A cover is needed for the electronics on top of an outdoor drone's body, which is moulded in glass-filled nylon; 1,500 are needed a year, for years of sun and rain. With the origin at the body's centre on its rim ledge, the rim has corners at (±53.7, ±163), (±114.3, ±128), (±128, ±56) and (±168, ±35) mm, and the cover's edge must come down to 1 mm above the ledge, onto a soft seal; the ledge is 2.7 mm wide, with a lip 6 mm high inside it. Six M3 threaded bosses stand on a 157.5 mm radius, every 60° from +x, with their tops 14 mm up; modules within 27 mm of the y axis rise to 25 mm as far as y = −137 and +125, two aerials 18 mm up spread to x = ±66 at y = 61, and leads loop up to 45 mm near the middle.

The cover carries no load, so sun, rain and looks decide. ASA keeps its colour outdoors, and injection moulding gives the domed form in one shot. The wall is about 2 mm throughout.

Height is put mainly where the contents need it: low wings at the sides, higher shoulders, and a spine that crowns 66 mm above the ledge. Each raised panel is a piece of a sphere with edges sloping at 35° from the vertical, so the steps stiffen the thin shell and still leave the mould. The skirt has 2° of draft and follows the rim, 0.3 mm outside it.

At each screw a well goes down to a 2 mm floor that rests on the boss, so tightening does not bend the dome. The holes are 4.2 mm for M3 because the two plastics shrink differently over a 315 mm screw circle.

The part in CadQuery (millimetres):

```python
"""Canopy. Heights count from 25 below the rim ledge, so the ledge lies at z = 25."""

from math import cos, radians, sin, sqrt, tan
import cadquery as cq

FACE_R, FACE_HALF = 168, 35  # the six faces that the arms leave by
NOTCH = (128, 56)  # re-entrant corner above each leg
CANOPY_SCREW_R, CANOPY_BOSS_Z, CANOPY_HOLE = 157.5, 39, 4.2
CANOPY_WALL, SKIRT_Z, SKIRT_DRAFT = 2, 26, 2
STEP_ANGLE = 35
WING_DOME, WING_X = (48, 700), 90
FRONT_DOME, FRONT_PANEL = (82, 345), [(107, -172), (115, -29), (50, 10)]
REAR_DOME, REAR_PANEL = (77.5, 385), [(113, -45), (111, 36), (100, 50), (80, 178)]
SPINE_DOME, SPINE_PANEL, SPINE_BOW = (91, 315), [(50, -178), (41, 178)], 9


def turn(point, angle):
    c, s = cos(radians(angle)), sin(radians(angle))
    return (point[0] * c - point[1] * s, point[0] * s + point[1] * c)


def slope(angle):
    return tan(radians(angle))


def about_y(half):
    """An outline from its half on +x."""
    return half + [(-x, y) for x, y in reversed(half) if x]


def edges_of(points):
    return list(zip(points, points[1:] + points[:1]))


def inset(points, distance):
    """The anticlockwise polygon with each side moved inward."""
    normals = [cq.Vector(a[1] - b[1], b[0] - a[0]).normalized() for a, b in edges_of(points)]
    moved = [cq.Vector(*p) + (m + n) * (distance / (1 + m.dot(n))) for p, m, n in zip(points, normals[-1:] + normals, normals)]
    return [(p.x, p.y) for p in moved]


def drafted(points, z0, z1, draft):
    """A polygon at z0, carried up to z1 with its sides leaning in."""
    base = [(x, y, z0) for x, y in points]
    top = [(x, y, z1) for x, y in inset(points, (z1 - z0) * slope(draft))]
    sides = [[a, b, q, p] for (a, b), (p, q) in zip(edges_of(base), edges_of(top))]
    faces = [cq.Face.makeFromWires(cq.Wire.makePolygon(loop, close=True)) for loop in [base, top] + sides]
    return cq.Workplane(obj=cq.Solid.makeSolid(cq.Shell.makeShell(faces)))


def screw_cones(d, z0, z1, draft):
    """At each canopy screw, a round boss of diameter d at z0 that narrows down to z1."""
    height = z0 - z1
    cone = cq.Solid.makeCone(d / 2 - height * slope(draft), d / 2, height, cq.Vector(0, 0, z1))
    return cq.Workplane("XY").polarArray(CANOPY_SCREW_R, 0, 360, 6).eachpoint(lambda loc: cone.moved(loc), True)


def corner(arm, side):
    return turn((FACE_R, side * FACE_HALF), arm)


OUTLINE = about_y([corner(300, -1), corner(300, 1), (NOTCH[0], -NOTCH[1]), corner(0, -1), corner(0, 1), NOTCH, corner(60, -1), corner(60, 1)])


def dome(crown, radius, x=0):
    plane = cq.Plane(origin=(x, 0, crown - radius), xDir=(0, 0, -1), normal=(0, -1, 0))
    return cq.Workplane(plane).sphere(radius)


def panel(half, crown, radius, inward, bow=0):
    """A raised panel of the canopy: a piece of a sphere whose edges fall away at the step angle."""
    points = about_y(half)

    def rim(above, level=None):
        moved = inset(points, above * slope(STEP_ANGLE) + inward / cos(radians(STEP_ANGLE)))
        arcs = []
        for (a, b), (p, q) in zip(edges_of(points), edges_of(moved)):
            a, b, p, q = [cq.Vector(*v) for v in (a, b, p, q)]
            out = cq.Vector(b.y - a.y, a.x - b.x).normalized() * bow
            stations = [(a, p), ((a + b) * 0.5 + out, (p + q) * 0.5 + out), (b, q)]
            lifted = [at + cq.Vector(0, 0, crown - radius + sqrt(radius**2 - on.Length**2) + above if level is None else level) for on, at in stations]
            arcs.append(cq.Edge.makeSpline(lifted, parameters=[0, 0.5, 1]))
        return cq.Wire.assembleEdges(arcs)

    block = cq.Solid.makeLoft([rim(-24, -30), rim(-24), rim(2), rim(2, 120)], True)
    return cq.Workplane(obj=block).intersect(dome(crown - inward, radius - inward))


def canopy_form(inward=0):
    """The canopy's outside, or the room a wall's thickness inside it."""
    floor = SKIRT_Z - bool(inward)
    skirt = drafted(inset(OUTLINE, inward - 0.3), floor, 100, SKIRT_DRAFT)
    wing = (
        skirt.intersect(dome(WING_DOME[0] - inward, WING_DOME[1] - inward, WING_X))
        .intersect(cq.Workplane("XY").box(200, 400, 200, centered=(False, True, False)))
    )
    return (
        wing.mirror("YZ", union=True)
        .union(panel(REAR_PANEL, *REAR_DOME, inward).intersect(skirt))
        .union(panel(FRONT_PANEL, *FRONT_DOME, inward).intersect(skirt))
        .union(panel(SPINE_PANEL, *SPINE_DOME, inward, SPINE_BOW).intersect(skirt))
    )


seat = CANOPY_BOSS_Z + CANOPY_WALL
room = canopy_form(CANOPY_WALL).cut(screw_cones(12.2, CANOPY_BOSS_Z + 10, CANOPY_BOSS_Z, 2))
screw_holes = (
    cq.Workplane("XY", origin=(0, 0, CANOPY_BOSS_Z))
    .polarArray(CANOPY_SCREW_R, 0, 360, 6)
    .circle(CANOPY_HOLE / 2)
    .extrude(seat - CANOPY_BOSS_Z)
)
canopy = (
    canopy_form()
    .cut(room)
    .cut(screw_cones(8.6, seat + 8, seat, 2))
    .cut(screw_holes)  # wide, as the two mouldings shrink differently
)

result = canopy
```
